Please design the carrier for a linear ball bush, 12 x 21 x 30 mm. Four of them carry the sliding lid of a benchtop PCR instrument on two 12 mm shafts, and we build 1,500 instruments a year, so 6,000 carriers.

All sizes are from the shaft's axis. A 2 mm steel foot of the lid's frame lies on top, its underside 25 mm above the axis. It has two 4.8 mm holes, 18 mm apart along the shaft and 2 mm outboard of the axis. The carrier runs in a plastic trough, 28.8 mm wide at its floor, which lies 14.5 mm below the axis.

At the ends of the 214 mm travel, the carriers' end faces meet fixed supports with up to 79 N from the lid's motor. If the clamp inside the lid stalls, its force lifts the frame and pulls one carrier upwards with about 100 N.

The carrier joins a round bush to a flat foot inside a narrow trough. A block of sawn aluminium bar with a milled bore does it, and needs no tooling.

It is 26 mm wide and reaches 13 mm below the axis, which leaves 1.4 mm to each side of the trough and 1.5 mm above its floor. The wall round the bush is then 2.5 mm. That is enough: 100 N on two walls 30 mm long gives 100 / (2 x 2.5 x 30) = 0.7 MPa.

The bore is 21.03 mm. The 0.03 mm over the bush is room for retaining compound, so no ring grooves or clamping slot weaken the thin walls.

The block is 30 mm long, like the bush, so its flat ends can serve as the lid's stops.

Above the bore, 14.5 mm of solid metal reaches up to the foot. Two M4 threads, 11 mm deep, fit in it and stay 3.5 mm clear of the bush.

CAD program (OpenSCAD, mm):

```openscad
// Bush block. Its top lies on z = 0.

$fn = 96;

RAIL_Z = 167;
BUSH_BLOCK = [26, 30, 38];
BUSH_D = 21;
FOOT_Z = 192;
BUSH_SEAT = BUSH_D + 0.03;  // room for retaining compound
BUSH_HOLES = [[2, -9], [2, 9]];

// Round holes both ways from the XY plane. Tapped holes have the thread's major diameter.
module holes(d, places, depth) {
    for (p = places)
        translate(p)
            cylinder(d = d, h = 2 * depth, center = true);
}

difference() {
    translate([-BUSH_BLOCK[0] / 2, -BUSH_BLOCK[1] / 2, -BUSH_BLOCK[2]])
        cube(BUSH_BLOCK);
    rotate([90, 0, 0])
        holes(BUSH_SEAT, [[0, RAIL_Z - FOOT_Z]], depth = BUSH_BLOCK[1]);
    holes(4, BUSH_HOLES, depth = 11);
}
```
